On one belt pulley in a robot's wrist drive, nothing stops the belt from walking off the outer end. The pulley's tooth tips are 30.7 mm across, the belt's back lies 1.7 mm above them, and its bore is 14 mm. The shaft ends 4 mm inside the pulley's outer face and has an M4 thread in its end. A cover's inner wall is 3 mm beyond that face. Speed reaches 4,000 rpm. The belt has to be changed without drawing the pulley off the shaft. One per robot makes 300 a year.

A removable disc on the pulley's end holds the belt and comes off with one screw when the belt is changed. It is 35.7 mm across, while the belt's back reaches 34.1, so the edge stands higher than the belt all round.

There are only 3 mm to the cover. The disc is therefore 1.2 mm thick, and its M4 screw is countersunk flush, which leaves 1.8 mm. A 90° sink of 9 mm is deeper than the disc, so it runs on into a boss behind it.

The boss also does the centring, which matters at 4,000 rpm. It is 13.9 mm across and fits the pulley's 14 mm bore. At 3.5 mm long it stops 0.5 mm short of the shaft's end, so the screw presses the disc against the pulley and not the boss against the shaft.

All of it is round, so it is turned from 6061 bar and then faced and countersunk in a collet.

The part in OpenSCAD (millimetres):

```openscad
// Belt guide. The outer rim of the J6 belt's driven pulley; it comes off to change the belt.

$fn = 96;

CLEAR = 4.5;  // M4
LEAD_IN = 0.5;

WRIST_MOTOR_SHAFT = 14;
BELT_PITCH = 5;
PITCH_LINE = 0.57;
MOTOR_TEETH = 20;

function pulley_d(teeth) = round((teeth * BELT_PITCH / PI - 2 * PITCH_LINE) * 100) / 100;

PULLEY_D = pulley_d(MOTOR_TEETH);
GUIDE_T = 1.2;
GUIDE_BOSS = 3.5;
GUIDE_SINK = 9;

bore_r = CLEAR / 2;
boss_r = (WRIST_MOTOR_SHAFT - 0.1) / 2;
rim_r = (PULLEY_D + 5) / 2;
sink_r = GUIDE_SINK / 2;

// Half section (r, z), with its square outer edges chamfered.
module belt_guide_section() {
    polygon([
        [bore_r, -GUIDE_BOSS + LEAD_IN],
        [bore_r + LEAD_IN, -GUIDE_BOSS],
        [boss_r - LEAD_IN, -GUIDE_BOSS],
        [boss_r, -GUIDE_BOSS + LEAD_IN],
        [boss_r, 0],
        [rim_r - LEAD_IN, 0],
        [rim_r, LEAD_IN],
        [rim_r, GUIDE_T - LEAD_IN],
        [rim_r - LEAD_IN, GUIDE_T],
        [sink_r, GUIDE_T],
        [bore_r, GUIDE_T - (sink_r - bore_r)]
    ]);
}

rotate_extrude() belt_guide_section();
```
